On a spraying drone each of six arms folds 80° about one pin, several times a day, in rain and crop chemicals; 900 pins are needed a year. Along the pin, from the near ear's outer face, lie that ear (0 to 4.5 mm, bored 8 mm), a shim with a 6 mm hole (5 to 5.5 mm), the arm's tongue in plain plastic bushes of 6 mm bore (5.5 to 21.5 mm), the far ear (21.5 to 27 mm, bored 6 mm), then two disc springs 1.5 mm high together and an M6 lock nut 7 to 8 mm high. The nut is set to pull shim, bushes and far ear together with 1,300 N, which gives the fold its drag, and a push on a folded arm loads the pin crosswise with 4 kN.

Bending decides the steel. With 4 kN spread over the bushes and the ears' middles 22 mm apart, the moment is about 14 N·m, or 660 MPa in a 6 mm shank. Hardened 420 stainless bears that and resists the wet.

The pin is turned, hardened throughout and tempered at about 200 °C, then its shank is ground to 5.97 mm, a smooth running fit in the bushes. A 0.9 mm relief under the shoulder lets the grinding wheel run out. The thread is hardened too, because soft 420 rusts in the wet. The nut's pull puts only 65 MPa on it, so it can spare the toughness of soft steel.

The shoulder is 7.95 mm across and 8.5 mm long. It slides through the near ear and bears on the shim, so the nut's pull goes through the bushes and doesn't bend the ears together. It stands 3.5 mm out of the ear, with two flats 6 mm apart for a spanner while the nut is set.

From the shoulder the pin is 31.5 mm long, which brings its end level with the top of even the highest nut.

CAD program (CadQuery, mm):

```python
"""Hinge pin. A spanner holds it by its flats while the nut is set."""

import cadquery as cq

PIN_UNDER = 0.03
PIN_RELIEF = 0.15
HINGE_D, HINGE_SHOULDER, HINGE_SHANK, HINGE_L, HINGE_FLATS, HINGE_RELIEF = 6, (8, 8.5), 21.5, 31.5, (6, 3), 0.9


def hinge_pin_profile(stock=0):
    """z = 0 is the shoulder, with a relief under it; stock is left on the shank for grinding."""
    (shoulder_d, shoulder), d = HINGE_SHOULDER, HINGE_D / 2
    big, r = shoulder_d / 2 - 0.025, (HINGE_D - PIN_UNDER) / 2 + stock
    return [(0, -shoulder), (big - 0.4, -shoulder), (big, 0.4 - shoulder), (big, 0), (d - PIN_RELIEF, 0), (d - PIN_RELIEF, HINGE_RELIEF), (r, HINGE_RELIEF), (r, HINGE_SHANK),
            (d, HINGE_SHANK), (d, HINGE_L - 0.6), (d - 0.6, HINGE_L), (0, HINGE_L)]


pin = cq.Workplane("XZ").polyline(hinge_pin_profile()).close().revolve(360, (0, 0, 0), (0, 1, 0))

inner, outer = HINGE_FLATS[0] / 2, HINGE_SHOULDER[0]
flats = (
    cq.Workplane("XY", origin=(0, 0, -HINGE_SHOULDER[1]))
    .pushPoints([(side * (inner + outer) / 2, 0) for side in (1, -1)])
    .rect(outer - inner, 20)
    .extrude(HINGE_FLATS[1])
)

result = pin.cut(flats)
```
